- Ties the two rear posts of a welded cabinet frame together, once at the bottom and once at mid height.
- The posts' facing sides are 790 mm apart; the rail ends butt against them.
- Datum: the rail's lower edge. At the bottom, the rim of a floor sheet, 20 mm high, is welded to the front face from 10 mm up.
- At mid height, two self-adhesive cable ducts, 40 mm high, are stuck along the front face.
- Tabs for the removable rear panels are welded into the corners of the openings it borders.
- Load: panels, ducts and cables, under 100 N. The cabinet's weight goes down the posts.
- 40 a year, indoors.

One rail serves both heights, so the taller need decides: a 40 mm duct on a flat face with a little to spare. A 30 × 60 mm tube leaves 10 mm above and below the duct, and takes the floor's rim from 10 to 30 mm.

Strength is no issue. With 100 N at mid-span the moment is 100 × 790 / 4 = 19.8 Nm, and with 2 mm walls the section modulus is 5.1 cm³, which gives 4 MPa. The wall is kept at 2 mm because nothing is screwed into this rail, so no thread asks for more.

The part is S235 tube, sawn square to 790 mm, with no holes. It is welded between the posts and powder coated with the frame.

The part in CadQuery (millimetres):

```python
"""Rear rail, centred on the origin: its lower edge, the brief's datum, lies at z = -30."""

import cadquery as cq

CAB_X = 425
TUBE = 30
RAIL_H = 60
THIN_WALL = 2
OPEN_X = CAB_X - TUBE


def slab(plane, w, h, r, thickness):
    """A rectangle with round corners, raised from a plane."""
    return plane.rect(w, h).extrude(thickness).edges("|X").fillet(r)


def tube(plane, w, h, wall, length):
    outer = slab(plane, w, h, wall + 1, length)
    inner = slab(plane, w - 2 * wall, h - 2 * wall, 1, length)
    return outer.cut(inner)


result = tube(
    cq.Workplane("YZ").workplane(offset=-OPEN_X), TUBE, RAIL_H, THIN_WALL, 2 * OPEN_X
)
```
